At the top of a hand lever a 10 mm rod slides 12 mm in and out of a tube of 16 mm outside and 11 mm inside diameter. The part closes the tube's end, guides the rod and seats a spring, 13 mm across, that pushes down on it with 10 to 19 N. Below it, a rubber grip has a round cup 29.2 mm wide and 4 mm deep, with the tube's end standing 3 mm above the cup's floor. A hand may push 250 N crosswise on the rod's knob, 47 mm above; the rod's other support is 232 mm below. Wet and greasy surroundings; 500 a year.

The crosswise push decides this piece. With the rod held 232 mm below, 250 N at the knob puts about 300 N on the guide.

The rod's hole is 10.2 mm and the socket over the tube 16.3 mm. Together they let the rod move 0.25 mm sideways, less than the 0.5 mm it has inside the tube, so the collar bears before the rod scrapes the tube's mouth. The guiding web is 2 mm thick: 300 N over 10 × 2 mm is 15 MPa, low for stainless.

The socket is 3 mm deep, which makes the collar 5 mm thick. At 29 mm across it fills the grip's cup and gives the spring a flat seat. Nothing fastens it, as the spring always presses it down.

It is a simple ring, so it is turned and bored from 304 bar in one holding and parted off.

The part in FreeCAD (millimetres):

```python
"""Lever collar, drawn upside down: z = 0 is its top, where the spring sits, and z runs down the rod."""

import FreeCAD as App
import Part
from FreeCAD import Vector

TUBE_D = 16
ROD_HOLE = 10.2
LEVER_COLLAR_D, LEVER_COLLAR_T, LEVER_COLLAR_SEAT = 29, 5, 3


def turn(*profile):
    """Revolves a profile of (diameter, z) about Z."""
    points = [Vector(d / 2, 0, z) for d, z in profile]
    section = Part.Face(Part.makePolygon(points + points[:1]))
    return section.revolve(Vector(0, 0, 0), Vector(0, 0, 1), 360)


seat = LEVER_COLLAR_T - LEVER_COLLAR_SEAT
collar = turn(
    (ROD_HOLE, 0),
    (LEVER_COLLAR_D - 1, 0),
    (LEVER_COLLAR_D, 0.5),
    (LEVER_COLLAR_D, LEVER_COLLAR_T),
    (TUBE_D + 0.3, LEVER_COLLAR_T),
    (TUBE_D + 0.3, seat),
    (ROD_HOLE, seat),
)

result = collar
Part.show(result)
```
